Laboratory staff open and shut a centrifuge's sliding door with one hand. They push this handle to the rear and pull it back to the front.

- It stands on the door's flat top face, held from above by two M3 screws, 38 mm apart across the direction of travel. The door's threads are 6 mm deep.
- A fixed cover around the door's opening rises 34 mm above that face in line with the handle's travel, and up to 55 mm at the sides. The fingers must reach the handle over it.
- The point midway between the screws stops 15 mm from the front edge of a 240 mm round opening when shut, and 15 mm from the rear edge of a 68 mm wide notch when open.
- Normal force is up to 20 N. It must survive 150 N toward the rear, 46 mm above the door.
- It should be easy to spot, and is wiped with 70% ethanol.
- The volume is 400 a year, with little money for tooling.

At 400 a year a steel mould is hard to justify, so the handle is polyurethane cast in a silicone mould. It is coloured red right through, and there is no paint to wear off.

It is an upright tab, 24 mm wide and 58 mm high, which puts 24 mm above the cover in line with it for the fingers. The front face is hollowed for pushing. The tab thins from 16 mm at the foot to 6 mm at the top, so it follows the bending load and leaves the mould foot first. Its edges are rounded by 1.5 mm.

The foot is an ellipse, 54 x 22 x 5 mm, which leaves 4 mm to the edge at either end of the travel. Its length puts the screws beside the tab, where a key reaches them.

The foot is the weak place. At 150 N each screw pulls with 150 × 46 / 11 / 2 = 314 N, 7 mm from the tab. That bends the foot with 314 × 7 / (19.7 × 5² / 6) = 27 MPa, to be tested.

CAD program (CadQuery, mm):

```python
"""Handle."""

import cadquery as cq

HANDLE_W, HANDLE_H, HANDLE_BASE, HANDLE_SCREW_X = 24, 58, (54, 22, 5), 19

HANDLE_SCREWS = [(x, 0) for x in (-HANDLE_SCREW_X, HANDLE_SCREW_X)]

long, wide, thick = HANDLE_BASE

grip = (
    cq.Workplane("YZ")
    .moveTo(-8, thick)
    .threePointArc((-3, 22), (1, HANDLE_H))
    .lineTo(7, HANDLE_H)
    .lineTo(8, thick)
    .close()
    .extrude(HANDLE_W / 2, both=True)
    .edges()
    .filter(lambda e: e.Center().z > thick + 1)
    .fillet(1.5)
)

base = (
    cq.Workplane("XY")
    .ellipse(long / 2, wide / 2)
    .pushPoints(HANDLE_SCREWS)
    .circle(3.4 / 2)
    .extrude(thick)
)

result = base.union(grip)
```
